- Closes the inner end of a powered knee's drum, clamps the gear's outer ring and carries one of the drum's two bearings.
- Datum: the gear ring's outer face. Distances run outward along the knee axis.
- Drum: 70 mm H6 bore, with its end face at 8.7 mm.
- Gear ring: 70 mm outside, with twelve holes on a 62 mm circle. M3 threads in the drum start 7.5 mm below the datum.
- The gear's flexing cup, 50.8 mm across, ends at the datum and must stay free.
- Bearing: crossed roller, 55 mm outside and 10 mm wide, from 1.2 to 11.2 mm.
- A fixed plate stands at 11.7 mm out to radius 34.5, and at 9.7 mm beyond that.
- Load: 6.9 kN radial in a stumble. The bearing seat must run true to the cover's own pilot, which centres it in the drum, within 0.02 mm.
- Greased inside, and up to 20 K warmer than the room. Five a year.

The fits must share one axis, so this is a turned part in 7075-T6. The pilot is 69.99 mm, for the 70 mm drum bore. The bearing seat is 54.99 mm and runs the ring's full 10 mm, up to a lip with a 52 mm bore. That lip stops the outer ring and clears the cup.

The screws are the tight spot. A 6 mm counterbore on the 62 mm circle would leave 0.5 mm of wall beside the bearing. I mill twelve notches 6.5 mm wide instead, open into the outer 4 mm of the seat, and leave 7.2 mm of metal under the heads. The notches are cut before the fits are turned, so that they can't distort them.

Warming by 20 K opens an aluminium seat by 55 × 11.5e-6 × 20 = 0.013 mm against the steel ring. That is more than the 0.01 mm press, so the ring also needs retaining compound.

The model, in build123d:

```python
"""Inner drum cover.

The knee axis is y, and outward is +y. The brief's datum, the gear ring's outer face, lies at y = 15.3 (SPLINE_TOP).
"""

import math
from build123d import *

N7 = 0.01
LEAD_IN = 0.5
SNUG = 0.01
CLEAR = {2: 2.4, 2.5: 2.9, 3: 3.4, 4: 4.5, 5: 5.5, 6: 6.6, 8: 9}
SPLINE_D = 70
SPLINE_W = 7.5
SPLINE_PCD = 62
SPLINE_SCREWS = 12
CUP_DEPTH = 21.3
SUPPORT_BEARING = (30, 55, 10)
DRUM_HALF = 24
CUP_SEAT = -13.5
LIP_BORE = 52
LIP_T = 1.2
SPLINE_SEAT = CUP_SEAT + CUP_DEPTH
SPLINE_TOP = SPLINE_SEAT + SPLINE_W
SUPPORT_SEAT = SPLINE_TOP + LIP_T
SUPPORT_END = SUPPORT_SEAT + SUPPORT_BEARING[2]
NOTCH_W, NOTCH_FLOOR = 6.5, 22.5  # the spline screws' heads lie in notches beside the support bearing
HEAD_R = 31
IN = (0, 1, 0)
HANGING = (Align.CENTER, Align.CENTER, Align.MAX)


def polar(r, angle):
    """A point of the side view, at an angle from z toward x."""
    return r * math.sin(math.radians(angle)), r * math.cos(math.radians(angle))


def ring(pcd, count, start=0):
    return [polar(pcd / 2, start + k * 360 / count) for k in range(count)]


def side(y):
    """The sketch plane of the side view, at y."""
    return Plane.XZ.offset(-y)


def across(y, spots):
    return [(x, y, z) for x, z in spots]


def facing(way, points):
    """Places whose z points out of a face."""
    return [Location(Plane(origin=p, z_dir=way)) for p in points]


def outline(*corners):
    """A polygon whose corners are (x, y), or (x, y, radius) if they are rounded."""
    points, runs = [Vector(*c[:2]) for c in corners], []
    for k, corner in enumerate(corners):
        p = points[k]
        a, b = (points[k - 1] - p).normalized(), (points[(k + 1) % len(points)] - p).normalized()
        half, r = math.radians(a.get_angle(b)) / 2, corner[2] if len(corner) > 2 else 0
        runs.append([p + a * r / math.tan(half), p + (a + b).normalized() * r * (1 / math.sin(half) - 1), p + b * r / math.tan(half)] if r else [p])
    edges = []
    for run, following in zip(runs, runs[1:] + runs[:1]):
        edges += [Edge.make_three_point_arc(*run)] if len(run) > 1 else []
        edges += [Edge.make_line(run[-1], following[0])] if (following[0] - run[-1]).length > 1e-6 else []
    face = Face(Wire(edges))
    return face if face.normal_at().Z > 0 else -face


def drilled(d, depth):
    Cylinder(d / 2, depth, align=HANGING, mode=Mode.SUBTRACT)


SPLINE_SPOTS = ring(SPLINE_PCD, SPLINE_SCREWS)
SUPPORT_BORE = SUPPORT_BEARING[1] - N7
INNER_COVER_PROFILE = [(SUPPORT_BEARING[1] / 2 + LEAD_IN, SUPPORT_END), (HEAD_R, SUPPORT_END), (HEAD_R, DRUM_HALF), ((SPLINE_D - SNUG) / 2, DRUM_HALF),
                       ((SPLINE_D - SNUG) / 2, SPLINE_TOP + LEAD_IN), (SPLINE_D / 2 - LEAD_IN, SPLINE_TOP), (LIP_BORE / 2, SPLINE_TOP), (LIP_BORE / 2, SUPPORT_SEAT),
                       (SUPPORT_BORE / 2, SUPPORT_SEAT), (SUPPORT_BORE / 2, SUPPORT_END - LEAD_IN)]

with BuildPart() as cover:
    with BuildSketch():
        add(outline(*INNER_COVER_PROFILE))
    revolve(axis=Axis.Y)
    with BuildSketch(side(NOTCH_FLOOR)):
        with PolarLocations(SPLINE_PCD / 2, SPLINE_SCREWS):
            Rectangle((SPLINE_D - LIP_BORE) / 2, NOTCH_W)
    extrude(amount=SUPPORT_END - NOTCH_FLOOR, dir=IN, mode=Mode.SUBTRACT)
    with Locations(*facing(IN, across(NOTCH_FLOOR, SPLINE_SPOTS))):
        drilled(CLEAR[3], NOTCH_FLOOR - SPLINE_TOP)

result = cover.part
```
